Each finger of a robot gripper is a parallelogram: a driven crank, a fingertip, and a plain link that keeps the fingertip parallel. We need that link, two to a gripper and 1,200 a year.

Its two pivots are parallel and 54 mm apart. At the root it turns on a fixed 3 mm pin between two faces of the gripper's body, 17.4 mm apart. The body's slot opens to 21 mm and ends at most 9.5 mm out from the pivot. At the far end it joins the fingertip, which is 17 mm thick there and turns on a 3 mm pin, 30 long. That pin should stay fixed in the link.

Along the line of the pivots it carries up to 250 N, either way. The workpiece adds 15 N parallel to the pins, which tries to twist the finger. The links are in plain view and get handled. Indoor air, some dust.

The pull along the link is modest; the twist from the workpiece's weight matters more, so I give the far pivot a wide stance. The root is 17 mm wide to fit the body. From 13 mm out, clear of the body's slot, the link flares to a 28 mm fork that straddles the fingertip with 0.2 mm a side.

Seen along the pins it is a slim bar 6 mm thick with round ends. I mill it from 6061-T6 and anodise it red. Milling leaves its edges sharp, which won't do for a part that gets handled, so all round the link and its opening they are broken by 0.3 mm before anodising. An opening starts 24 mm from the root pivot and widens into the fork, so the link is two legs of about 5 mm there.

The root hole is 3.03 mm and runs on its pin over the full 17 mm. The fork's holes are 2.98 and grip theirs. The weakest section is beside those holes: 250 N on 2 × 5.3 × 3 mm is 8 MPa. The pin itself asks more of the 1.5 mm walls there: 0.02 mm on 3 mm stretches the bore by 0.7%, and 6061-T6 yields at 0.4%. So they give a little as the pin goes in, but the alloy stretches by some 10% before it breaks, and they still grip.

The part in build123d (millimetres):

```python
"""Inner link."""

import functools
from collections import namedtuple
from build123d import *

RUN = 0.03
TIGHT = 0.02
EDGE = 0.3
FINGER_L = 54
FINGER_H = 17
FORK_H = 28
SIDE_PLAY = 0.2
INNER_T, FLARE_START, FLARE_END, FORK_ROOT = 6, 13, 42, 24
FLIP = Rot(180, 0, 0)


def frame(origin, x, z):
    return Location(Plane(origin, x_dir=x, z_dir=z))


def outline(profile):
    """A turned profile of (diameter, z) or (diameter, z, chamfer) as points (radius, z)."""
    corners, points = [Vector(p[0] / 2, p[1]) for p in profile], []
    for k, (p, here) in enumerate(zip(profile, corners)):
        sides = (corners[k - 1], corners[(k + 1) % len(corners)])
        points += [here + (side - here).normalized() * p[2] for side in sides] if len(p) > 2 else [here]
    return [(p.X, p.Y) for p in points]


def half_section(profile):
    with BuildSketch(Plane.XZ) as section:
        with BuildLine():
            Polyline(*outline(profile), close=True)
        make_face()
    return section.sketch


def rounded_polygon(corners):
    """A face through corners (x, y, radius)."""
    with BuildSketch() as face:
        with BuildLine():
            Polyline(*[c[:2] for c in corners], close=True)
        make_face()
        for x, y, radius in corners:
            if radius:
                fillet(face.vertices().sort_by_distance((x, y, 0))[0], radius)
    return face.sketch


Drilling = namedtuple("Drilling", "spot d depth sink tap tap_depth pitch kind", defaults=(0, 0, 0, 0, "drill"))  # it runs toward the spot's -z


def reamed(spots, d, depth):
    return [Drilling(spot, d, depth, kind="ream") for spot in spots]


def chamfered(spots, d):
    """A lead-in at the far end of a reamed hole."""
    return [Drilling(spot, d, EDGE, kind="chamfer") for spot in spots]


def both_ends(spots, d, length):
    """Reamed through, with a lead-in at each end."""
    return reamed(spots, d, length + 0.5) + chamfered([spot * Pos(0, 0, -length) * FLIP for spot in spots], d)


def pilot_drill(d):
    return round(d, 1) - 0.2


@functools.cache
def hole_shape(d, depth, sink, tap, tap_depth, pitch, kind):
    if tap:
        wall = [(tap, 1), (tap, -tap_depth), (d, -tap_depth), (d, -depth)]
    elif sink:
        wall = [(sink + 2, 1), (d, (d - sink) / 2), (d, -depth)]
    elif kind == "ream":
        wall = [(d + 2 * EDGE, 1), (d + 2 * EDGE, 0), (d, -EDGE), (d, -depth), (pilot_drill(d), -depth), (pilot_drill(d), -depth - 0.6)]
    elif kind == "chamfer":
        wall = [(d + 2 * EDGE, 1), (d + 2 * EDGE, 0), (d, -depth)]
    else:
        wall = [(d, 1), (d, -depth)]
    point = 0 if kind in ("flat", "chamfer") else 0.3 * wall[-1][0]
    with BuildPart() as shape:
        revolve(half_section([(0, 1), *wall, (0, wall[-1][1] - point)]), Axis.Z)
    return shape.part


def holes(drillings):
    return [hole.spot * hole_shape(*hole[1:]) for hole in drillings]


def inner_link_outline():
    """Seen from the side: it flares from its root to a fork that spans the fingertip."""
    start, end, root, fork, mouth = -INNER_T / 2, FINGER_L + INNER_T / 2, FINGER_H / 2, FORK_H / 2, FINGER_H / 2 + SIDE_PLAY
    side = [(start, root, 0), (FLARE_START, root, 30), (FLARE_END, fork, 40), (end, fork, 0), (end, mouth, 0), (FORK_ROOT + 15, mouth, 20), (FORK_ROOT, 5, 5)]
    return rounded_polygon([(x, -y, r) for x, y, r in side] + side[::-1])


def inner_link_holes():
    return both_ends([frame((0, FINGER_H / 2, 0), (1, 0, 0), (0, 1, 0))], 3 + RUN, FINGER_H) + reamed([frame((FINGER_L, FORK_H / 2, 0), (1, 0, 0), (0, 1, 0))], 3 - TIGHT, FORK_H + 0.5)


with BuildPart() as link:
    extrude(inner_link_outline(), INNER_T / 2, both=True)
    with BuildSketch(Plane.XZ):
        with Locations((FINGER_L / 2, 0)):
            SlotCenterToCenter(FINGER_L, INNER_T)
    extrude(amount=FORK_H, both=True, mode=Mode.INTERSECT)
    # It gets handled. Lines square to x are left out: they are smooth seams, or the chamfer runs on along them by itself
    chamfer(link.edges().filter_by(lambda e: e.bounding_box().size.X > 0.1), EDGE)
    add(holes(inner_link_holes()), mode=Mode.SUBTRACT)

result = link.part
```
